- Rotating shell of an outrunner motor: it carries the magnets and drives a propeller at 30,000 rpm. 4,000 a year.
- Datum: motor's mounting face at z = 0, motor axis.
- Shaft: 5.23 mm seat pressed in from below, with a 6.4 mm collar stopping at z = 15.2.
- Propeller hub, 13.2 mm across, sits at z = 18.5; its nut clamps the hub down toward the collar.
- Steel flux ring: 26.97 mm outside, 24.43 mm inside, z 5.5 to 13, bonded in.
- Fourteen magnets, each 19° wide, between radii 11.2 and 12.2 mm, z 6 to 14. They must be evenly spaced and level.
- Windings below reach z = 14.7 and need cooling air.
- Torque 0.22 N m; each 0.23 g magnet pulls outward with 27 N.
- Arm tip ends 16.5 mm from the axis and should shield the bell.

The ring seat and shaft bore must run true to each other, so both are turned in one chucking, from 7075-T6 bar. A 27 mm bore takes the flux ring with a thin bond line. The 0.8 mm wall outside it makes the bell 28.6 mm across, inside the arm's tip. The steel ring backs the magnets against their outward pull.

The magnets reach 1 mm above the ring. I use that millimetre: fourteen notches milled above the ring form a comb, with 0.04 mm of play on each flank, which sets pitch and height without a separate jig.

The hub is 3.3 mm long and bored 5.2 mm, for a press of up to 0.03 mm on the shaft. Its 11 mm top face carries the propeller, and the nut's clamping runs straight down to the collar.

Nine spokes, 1.3 mm wide, join hub and rim. The windows between them open over the windings for air. The ceiling at z = 15.2 clears the windings by 0.5 mm.

The part in FreeCAD (millimetres):

```python
"""Rotor bell."""

import math
import FreeCAD as App
import Part
from FreeCAD import Vector

STATOR_Z = 6
MAGNET_H = 8
MAGNET_ARC = 19
POLES = 14
LEAD_IN = 0.3
BELL_D, BELL_BORE, BELL_Z, RING_H, CEILING_Z = 28.6, 27, 5.5, 7.5, 15.2
COMB_Z, MAGNET_TOP = BELL_Z + RING_H, STATOR_Z + MAGNET_H  # the magnets' ends stand in a comb above the flux ring, which sets their pitch and height
COMB_R, NOTCH_R, NOTCH_PLAY, NOTCH_CORNER = 11.4, 13.4, 0.04, 1.05
BELL_CROWN = [(BELL_D / 2, 15.6), (13.3, 16.6), (6, 18)]  # radius, z
SEAT_D, SEAT_Z, HUB_BORE = 11, 18.5, 5.2
SPOKES, SPOKE_W, WINDOW_FROM, WINDOW_TO, WINDOW_CORNER, WINDOW_Z = 9, 1.3, 6, 11.8, 1.1, 14.9


def polar(r, angle, across=0):
    """The point r along a direction and `across` to its left."""
    c, s = math.cos(math.radians(angle)), math.sin(math.radians(angle))
    return r * c - across * s, r * s + across * c


def outline(corners):
    """A face from corners (x, y, radius), each rounded by a tangent arc."""
    points, ends, edges = [Vector(x, y, 0) for x, y, _ in corners], [], []
    for k, (_, _, radius) in enumerate(corners):
        p = points[k]
        back, on = (points[k - 1] - p).normalize(), (points[(k + 1) % len(points)] - p).normalize()
        half = math.acos(back.dot(on)) / 2
        run = radius / math.tan(half)
        ends.append((p + back * run, p + (back + on).normalize() * (radius / math.sin(half) - radius), p + on * run))
    for k, (first, middle, last) in enumerate(ends):
        edges.append(Part.LineSegment(ends[k - 1][2], first).toShape())
        edges.append(Part.Arc(first, middle, last).toShape())
    return Part.Face(Part.Wire(edges))


def turned(profile):
    """A solid of revolution about z from corners (radius, z)."""
    points = [Vector(r, 0, z) for r, z in profile]
    face = Part.Face(Part.makePolygon(points + points[:1]))
    return face.revolve(Vector(0, 0, 0), Vector(0, 0, 1), 360)


def bell_window():
    """The opening between two spokes, about +x."""
    half = math.radians(180 / SPOKES)
    inner, outer = (r * math.tan(half) - SPOKE_W / 2 / math.cos(half) for r in (WINDOW_FROM, WINDOW_TO))
    return outline([(WINDOW_FROM, -inner, WINDOW_CORNER), (WINDOW_TO, -outer, WINDOW_CORNER), (WINDOW_TO + 0.7, 0, 8), (WINDOW_TO, outer, WINDOW_CORNER), (WINDOW_FROM, inner, WINDOW_CORNER)])


def magnet_notch():
    """The room for one magnet's end between two teeth of the comb, about +x."""
    flank = lambda r, side: (*polar(r, side * MAGNET_ARC / 2, side * NOTCH_PLAY), NOTCH_CORNER)
    return outline([flank(COMB_R - 1.5, -1), flank(NOTCH_R, -1), flank(NOTCH_R, 1), flank(COMB_R - 1.5, 1)])


def around(shape, count):
    """Copies of a shape, evenly spaced about z."""
    return [shape.rotated(Vector(0, 0, 0), Vector(0, 0, 1), k * 360 / count) for k in range(count)]


bell = turned([(BELL_BORE / 2 + LEAD_IN / 2, BELL_Z), (BELL_D / 2, BELL_Z), *BELL_CROWN, (SEAT_D / 2, SEAT_Z), (HUB_BORE / 2, SEAT_Z), (HUB_BORE / 2, CEILING_Z),
               (COMB_R, CEILING_Z), (COMB_R, COMB_Z), (BELL_BORE / 2, COMB_Z), (BELL_BORE / 2, BELL_Z + LEAD_IN)])
notch = magnet_notch().extrude(Vector(0, 0, MAGNET_TOP - COMB_Z)).translated(Vector(0, 0, COMB_Z))
bell = bell.cut(around(notch, POLES))
window = bell_window().extrude(Vector(0, 0, SEAT_Z - WINDOW_Z)).translated(Vector(0, 0, WINDOW_Z))
bell = bell.cut(around(window, SPOKES))

result = bell.removeSplitter()
Part.show(result)
```
